Behind the face of a delivery robot sits a flat display, and behind that its computer. One part must hold the display in its frame and carry the computer.

From the display's centre, x across and y up:
- Display: 211 x 126.5 x 6 mm, 280 g, with a flat back, glued to the frame. Its lead, 2 mm thick, comes out of the back at x = 70, y = 20.
- The frame has four moulded posts at x = ±96, y = ±68, which end level with the display's back and take 2.9 mm screws.
- Computer: 250 g, with M3 holes at x = ±43, y = ±29. Its board stands 10 mm behind the display's back.
- Kerbs shake it with up to 5 g, so the computer pulls with 12 N.
- Dry, inside the cabin, up to about 45 °C.
- 200 a year.

Posts and display back lie in one plane, so a flat sheet reaches both and needs no bend. I use 1.5 mm aluminium 5052, laser cut and deburred, left bare in the dry cabin.

The plate is 204 x 148 mm over its four ears. Between the ears its long edges are cut back to the display's own edge, 63 mm from the middle. Each ear has a 3.4 mm hole for its screw.

The computer stands on four clinched M3 standoffs, for which the plate has 4.2 mm holes; nothing has to be held from behind during assembly. Three windows leave two upright strips, 24 mm wide, under those standoffs. With 12 N shared by four standoffs, each strip carries 6 N. The display's own 14 N at 5 g go into the frame through its glue; the plate backs it up. Its lead passes through an outer window.

The model, in CadQuery:

```python
"""Display bracket. Holds the display in the bezel and carries the computer"""

import cadquery as cq

DISPLAY = (211, 126.5, 6)
BRACKET_T = 1.5
BRACKET_SCREW, BRACKET_EAR = (96, 68), 6
BRACKET_SCREWS, COMPUTER_SCREWS = [(sx * BRACKET_SCREW[0], sy * BRACKET_SCREW[1]) for sx in (-1, 1) for sy in (-1, 1)], [(x, y) for x in (-43, 43) for y in (-29, 29)]
CLEAR = {2: 2.4, 3: 3.4, 4: 4.5, 5: 5.5, 6: 6.6}
CLINCH_HOLE = {3: 4.2, 4: 5.4, 5: 6.4}


def block(place, size, r):
    """A box with its upright edges rounded, standing on the place."""
    return (
        cq.Workplane("XY")
        .box(*size, centered=(True, True, False))
        .edges("|Z")
        .fillet(r)
        .translate(place)
    )


plate = block((0, 0, 0), (*[2 * (at + BRACKET_EAR) for at in BRACKET_SCREW], BRACKET_T), BRACKET_EAR - 1)
for s in (-1, 1):
    plate = plate.cut(block((0, s * (DISPLAY[1] / 2 + 10), 0), (2 * (BRACKET_SCREW[0] - BRACKET_EAR), 20, BRACKET_T), 4))
for x, size in ((0, (64, 70)), (-70, (28, 90)), (70, (28, 90))):
    plate = plate.cut(block((x, 0, 0), (*size, BRACKET_T), 8))

plate = (
    plate.faces(">Z")
    .workplane(origin=(0, 0, BRACKET_T))
    .pushPoints(BRACKET_SCREWS)
    .hole(CLEAR[3])
    .faces(">Z")
    .workplane(origin=(0, 0, BRACKET_T))
    .pushPoints(COMPUTER_SCREWS)
    .hole(CLINCH_HOLE[3])
)

result = plate
```
